To reset a camera, the user presses through a 2.8 mm hole in its curved case onto a small switch inside, which moves 0.2 mm and springs back by itself. Taking the tip of the switch's plunger as zero height, the case's outer surface is 4.2 mm up on the hole's axis and its sloping inner surface 2.4 mm, falling to 1.2 mm at 1.9 mm from the axis. The plunger is 0.9 mm thick and 1.7 mm wide, its middle lies 1.1 mm to one side of the axis in the direction of its thickness, and a board edge lies 0.4 mm below zero on that side. The part that links finger and plunger must not fall out either way; 50,000 a year.

The switch brings its own spring and stops, so I only need a loose pin that can't escape. It is a small ABS moulding, 3.9 mm high.

The stem is 2.6 mm across and slides in the hole with about 0.1 mm of room all round. Its top ends about level with the case, so it isn't pressed by chance.

The plunger is off the axis, and the stem alone would only catch part of it. A flange 3.8 mm across and 0.8 mm thick covers it fully. The same flange is too wide for the hole and keeps the button in, with some 0.4 mm left under the sloping wall. At full travel it still clears the board's edge by 0.2 mm. The part is round, so it can be dropped in at any angle.

The part in CadQuery (millimetres):

```python
"""Reset button."""

import cadquery as cq

RESET_R = 1.3


def turned(corners):
    """Revolves a profile of (radius, z) about z."""
    return cq.Workplane("XZ").polyline(corners).close().revolve(360, (0, 0), (0, 1))


def make_reset_button():
    return turned([(0, 0), (RESET_R + 0.6, 0), (RESET_R + 0.58, 0.8), (RESET_R, 0.8), (RESET_R - 0.04, 3.6), (RESET_R - 0.35, 3.9), (0, 3.9)])


result = make_reset_button()
```
